A small spur gearbox folds a motor back beside its gearhead inside a prosthetic palm. Your part closes it and carries one end of the intermediate shaft.

Datum is the gearhead's axis, with the motor's axis 11.7 mm along x. The intermediate shaft is at x 5.85: its end is 0.97 mm in diameter and stands 0.9 mm above the case's rim. It turns at up to 15,000 rpm for about a second at a time, with some 3 N across it. Its other bearing is in the case, so the two must line up.

The case is 22.9 x 11.2 mm, from x -5.6 to 17.3. Its gear room is a slot 8.8 mm wide with round ends, from x -4.4 to 10.25, then 6.2 mm wide to x 14.8, and the top 0.8 mm of it is free of gears. Tapped M1.6 holes are at x 15.3, y ±3.2. Greased; 200 a year.

Lining up the two bearings matters most. Two screws in clearance holes can't do that, so I give the lid a spigot, 0.8 mm deep, that fits the gear room's slot with 0.03 mm of play. Spigot and bearing hole are milled in the same set-up, so one is true to the other.

In C360 brass the steel shaft can run directly in the lid, and a separate 1 mm bush isn't needed. The plate is 1 mm thick; with the spigot the bearing is 1.8 mm long. At 3 N that is under 2 MPa, which suits short greased runs.

The outline follows the case. Both screws sit at the motor's end, in 1.7 mm holes, because the gear room fills the other end. There the spigot alone keeps the lid from shifting sideways.

The model, in OpenSCAD:

```openscad
// Transfer lid. Its spigot sits in the gear room, and lines up the layshaft's two bearings.

$fn = 96;

RUN = 0.03;
SPUR_MODULE = 0.3;
PINION_TEETH = 13;
SPUR_TEETH = 26;
SPUR_CENTRES = SPUR_MODULE * (PINION_TEETH + SPUR_TEETH) / 2;
LID_JOURNAL = 1;
CASE_R = 5.6;
CASE_ROOM_R = 4.4;
LID = 1.8;
LID_SPIGOT = 0.8;
CASE_SCREWS = [for (side = [1, -1]) [2 * SPUR_CENTRES + 3.6, side * 3.2]];
eps = 0.01;

module cross_hole(d, x, y) {
    translate([x, y, -eps])
        cylinder(d = d, h = LID + 2 * eps);
}

// A box between two x, two y and two z, its upright edges rounded.
module slab(xs, ys, zs, r) {
    translate([0, 0, zs[0]])
        linear_extrude(zs[1] - zs[0])
            hull()
                for (x = [xs[0] + r, xs[1] - r], y = [ys[0] + r, ys[1] - r])
                    translate([x, y]) circle(r);
}

function about(width, middle = 0) = [middle - width / 2, middle + width / 2];

// The gearbox's axis is the origin, the motor's lies on +x.
module case_outline() {
    far = CASE_SCREWS[0][0] + 2;
    corner_r = CASE_R - 0.1;
    hull()
        for (side = [1, -1]) {
            translate([-CASE_R + corner_r, side * (CASE_R - corner_r)]) circle(corner_r);
            translate([far - 2, side * (CASE_R - 2)]) circle(2);
        }
}

r = CASE_ROOM_R - RUN / 2;

difference() {
    union() {
        translate([0, 0, LID_SPIGOT])
            linear_extrude(LID - LID_SPIGOT)
                case_outline();
        slab([-r, SPUR_CENTRES + r], about(2 * r), [0, LID_SPIGOT + eps], r - 0.1);
    }
    cross_hole(LID_JOURNAL, SPUR_CENTRES, 0);
    for (p = CASE_SCREWS)
        cross_hole(1.7, p[0], p[1]);
}
```
